The forearm of a robot rolls about its own length. This part links the roll drive's output to the collar at the forearm's near end. Distances are from the end of the drive's housing, 82 mm across with a 75 mm mouth, which must not rub. The shaft seal in the mouth starts 0.5 mm inside, and the part must clear that too.

- Output bearing ring: 52 mm across, face at 1.5 mm. Eight M4 threads on a 40 mm circle from 0° for 6 mm of screw, and a 3 mm dowel at 22.5°, 2.5 mm out.
- Collar: 82 mm across, at 19 mm. A 61.92 mm spigot 3 mm high, twelve M3 screws on a 71 mm circle from 0° that reach 6 mm in, and a hole for a 3 mm dowel at −15°, 3.5 mm deep.
- A 14 mm cable bush with a 16 mm lip toward the bearing; the harness runs on through the middle.
- Peak twist 54 N m; peak bending 204 N m, from the elbow.
- Hosed down. 150 a year.

Bending governs. It comes in at the 71 mm screw circle and leaves at the 40 mm one, so the metal between them works as a plate. A 4 mm plate would give the M4 screws the same grip but bend easily. I leave the core solid to 13.5 mm instead, because stiffness grows with the cube of thickness.

The M4 heads go down 7.5 mm wells to a seat 4 mm from the bearing. M4 × 10 screws then bite 6 mm, and eight at 4 kN hold 8 × 4 × 20 × 0.15 = 96 N m of twist. A 26 mm opening passes the harness.

The far end has a 62 mm recess, 4 mm deep, for the collar's spigot, twelve blind M3 threads and a pressed dowel. The bearing ring centres the hub, and its dowel only clocks it in a radial slot.

Turned from 6061-T6, 82 mm across to run on from its neighbours, then drilled, tapped and painted, with fits, joint faces and threads masked: on the bearing ring there is only 0.02 mm of play.

The part has no seal of its own, and bare joints would let hose water in to the drive. So both faces, to the bearing ring and to the collar, are set with anaerobic sealant as they are screwed together. At the collar the bead runs inside the M3 screws, because water can come down their holes. At the bearing ring it runs outside the M4 screws, and thinly, so that none is squeezed out onto the shaft seal.

CAD program (FreeCAD, mm):

```python
"""Forearm hub. z = 0 is the end of the drive's housing, and the hub runs from there to z = -19."""

import math
import FreeCAD as App
import Part
from FreeCAD import Vector

LEAD = 0.5  # lead-in chamfer
SEAM = 0.7  # gap between a housing and its output
THREADS = {3: dict(pitch=0.5, clear=3.4, sink=6), 4: dict(pitch=0.7, clear=4.5, sink=7.5)}

# outside
drum = 82
# housing's inside
neck_pilot = 62
neck_screws = dict(size=3, length=8, count=12, pcd=71)
neck_grip = 2
dowel = (3, 6)
dowel_out = 2.5
# output bearing and seal
inner_ring = (52, -1.5)  # diameter, from
output_screws = dict(size=4, count=8, pcd=40)
deck = -5.5  # under the output screws' heads
deck_hole = 14
hollow = 26  # inside a plug or hub

DOWEL_SLOT = 0.6  # beside a close pilot, a dowel's way is a slot this much longer than wide
BUSH_LIP = 1  # chamfer of an output's hole, in which the cable bush's lip lies
RECESS = 3  # height of the collar's spigot, and wall of the rim round the bearing ring
HUB_LENGTH = 19
output_dowel = 180 / output_screws["count"]


def polar(radius, degrees):
    return radius * math.cos(math.radians(degrees)), radius * math.sin(math.radians(degrees))


def section(*corners):
    """Half section of a turned piece, from corners (diameter, z) or (diameter, z, chamfer)."""
    spots = [Vector(c[0] / 2, 0, c[1]) for c in corners]
    points = []
    for k, corner in enumerate(corners):
        spot = spots[k]
        if len(corner) == 3:
            for neighbour in (spots[k - 1], spots[(k + 1) % len(spots)]):
                way = neighbour - spot
                points.append(spot + way * (corner[2] / way.Length))
        else:
            points.append(spot)
    return Part.Face(Part.makePolygon(points + points[:1]))


def ring(screws, z=0):
    """Places of a ring of screws on the face at z."""
    return [Vector(*polar(screws["pcd"] / 2, 360 * k / screws["count"]), z) for k in range(screws["count"])]


def beside(screws, angle, z=0):
    """Place of a dowel on a ring's circle."""
    return [Vector(*polar(screws["pcd"] / 2, angle), z)]


def holes(places, *steps, back=False):
    """Holes of steps (diameter, depth), down from each place; back: they go in toward +z."""
    way = Vector(0, 0, 1 if back else -1)
    return [Part.makeCylinder(diameter / 2, depth, place, way) for place in places for diameter, depth in steps]


def tapped(size, bite):
    """Thread and core hole for a screw that goes in by bite."""
    pitch = THREADS[size]["pitch"]
    thread = math.ceil((bite + 1.6 * pitch) * 10) / 10
    return (size, thread), (round(size - pitch, 2), round(thread + 1.7 * pitch, 1))


def dowel_slot(screws, angle, z, width, depth):
    """It points at the axis, so that the pilot alone centres the piece and the dowel only clocks it."""
    r = width / 2
    x0 = screws["pcd"] / 2 - DOWEL_SLOT / 2
    x1 = screws["pcd"] / 2 + DOWEL_SLOT / 2
    outline = Part.Wire([
        Part.LineSegment(Vector(x0, -r, z), Vector(x1, -r, z)).toShape(),
        Part.Arc(Vector(x1, -r, z), Vector(x1 + r, 0, z), Vector(x1, r, z)).toShape(),
        Part.LineSegment(Vector(x1, r, z), Vector(x0, r, z)).toShape(),
        Part.Arc(Vector(x0, r, z), Vector(x0 - r, 0, z), Vector(x0, -r, z)).toShape(),
    ])
    slot = Part.Face(outline).extrude(Vector(0, 0, -depth))
    return slot.rotated(Vector(0, 0, 0), Vector(0, 0, 1), angle)


# The faces to the bearing ring and to the collar are set with anaerobic sealant, which isn't drawn
pilot, face = inner_ring
floor = RECESS + 1 - HUB_LENGTH
hub = section(
    (deck_hole, deck, LEAD),
    (deck_hole, face, BUSH_LIP),
    (pilot + 0.02, face),
    (pilot + 0.02, 0, LEAD),
    (pilot + 2 * RECESS, 0, 0.3),
    (pilot + 2 * RECESS, -SEAM),
    (drum, -SEAM, LEAD),
    (drum, -HUB_LENGTH, LEAD),
    (neck_pilot, -HUB_LENGTH, LEAD),
    (neck_pilot, floor),
    (hollow, floor),
    (hollow, deck),
).revolve(Vector(0, 0, 0), Vector(0, 0, 1), 360)

# the output is solid down to the floor and the screws' heads are sunk
output_thread = THREADS[output_screws["size"]]
cuts = holes(ring(output_screws, face), (output_thread["clear"], face - deck))
cuts.append(dowel_slot(output_screws, output_dowel, face, dowel[0] + 0.02, face - deck))
cuts += holes(ring(output_screws, deck), (output_thread["sink"], deck - floor))

bite = neck_screws["length"] - neck_grip
cuts += holes(ring(neck_screws, -HUB_LENGTH), *tapped(neck_screws["size"], bite), back=True)
cuts += holes(beside(neck_screws, -15, -HUB_LENGTH), (dowel[0], dowel[1] - dowel_out + 0.6), back=True)

result = hub.cut(cuts)
Part.show(result)
```
